Ten of these per panelboard interior, 200,000 a year, link an outer phase bar to the screws of two facing breakers. Take the datum on the panel's centre line, at the middle of the breaker row, in the plane of the bar's face. The breakers seat 25 mm in front of it and bolt down with 10-32 screws at 9 mm either side. The bar offers a 10-32 thread at 48 mm and a peg 4.9 mm across and 2 high at 60 mm. On the way the conductor crosses a plastic divider that stands at 21 to 22.5 mm and rises 16 mm, and it passes an opening 15.7 mm wide, where 1.5 mm of air must remain on every side. It may have to carry the full 125 A.

The job is a step of 25 mm between two flat joints, within a width of 15.7 - 2 x 1.5 = 12.7 mm. A strap of copper ETP 12.7 x 5 mm gives 63.5 mm², or 2.0 A/mm² at 125 A. Beside the breaker thread nearest the leg it is 3.2, over a few millimetres only.

It is blanked and folded in a progressive die, which suits 200,000 a year. The inside bend radius is 5 mm, equal to the thickness, to spare the copper.

The pad runs from -16 mm to the leg, whose outer face is at 29 mm. Its back lies 20 mm in front of the bar plane, so the strap passes over the divider; the leg and its bend clear it by about 1.4 mm. The two breaker holes are tapped through the full 5 mm.

The foot has a 5 mm screw hole and a 5 mm hole for the peg, 12 mm apart, so the strap cannot swing while a breaker is bolted on. Tumbling removes the burrs, and tin protects the joints.

CAD program (OpenSCAD, mm):

```openscad
// Outer connector. A strap from an outer bar up to the pad for two breakers. Origin: the middle of the row, in the plane of the bar faces.

$fn = 96;
eps = 0.01;

UNF10_D = 4.83;  // 10-32
UNF10_CLOSE = 5;
SIDES = [-1, 1];
BUS_T = 5;
BUS_FACE = 15;
PEG_HOLE = 5;
PAD_FACE = 40;
PAD_END = 16;
BREAKER_HOLE_X = 9;
LINK_WIDTH = 12.7;
LINK_BEND = 5;
LINK_REACH = 29;
LINK_RISE = PAD_FACE - BUS_FACE;
LINK_SCREW_X = 48;
LINK_PEG_X = 60;
LINK_TOE = 66.5;
LINK_CORNER = 2.5;

// Points on an arc from angle a0 to a1.
function arc(centre, r, a0, a1, steps = $fn / 4) =
    [for (i = [0:steps]) let (a = a0 + (a1 - a0) * i / steps)
        centre + r * [cos(a), sin(a)]];

// The section of the strap (x, z), each corner bent to the inside radius.
// Its ends run past the blank, which trims them.
module folded() {
    upper = [LINK_REACH - BUS_T - LINK_BEND, LINK_RISE - BUS_T - LINK_BEND];
    lower = [LINK_REACH + LINK_BEND, BUS_T + LINK_BEND];
    polygon(concat(
        [[-PAD_END - eps, LINK_RISE]],
        arc(upper, LINK_BEND + BUS_T, 90, 0),
        arc(lower, LINK_BEND, 180, 270),
        [[LINK_TOE + eps, BUS_T], [LINK_TOE + eps, 0]],
        arc(lower, LINK_BEND + BUS_T, 270, 180),
        arc(upper, LINK_BEND, 0, 90),
        [[-PAD_END - eps, LINK_RISE - BUS_T]]
    ));
}

// The blank seen from the front, with rounded corners.
module blank() {
    offset(r = LINK_CORNER) offset(delta = -LINK_CORNER)
        translate([-PAD_END, -LINK_WIDTH / 2])
            square([PAD_END + LINK_TOE, LINK_WIDTH]);
}

module hole(x, diameter) {
    translate([x, 0, -eps])
        cylinder(d = diameter, h = LINK_RISE + 2 * eps);
}

difference() {
    intersection() {
        rotate([90, 0, 0])
            linear_extrude(LINK_WIDTH + 2 * eps, center = true)
                folded();
        translate([0, 0, -eps])
            linear_extrude(LINK_RISE + 2 * eps)
                blank();
    }
    for (s = SIDES)
        hole(s * BREAKER_HOLE_X, UNF10_D);
    hole(LINK_SCREW_X, UNF10_CLOSE);
    hole(LINK_PEG_X, PEG_HOLE);
}
```
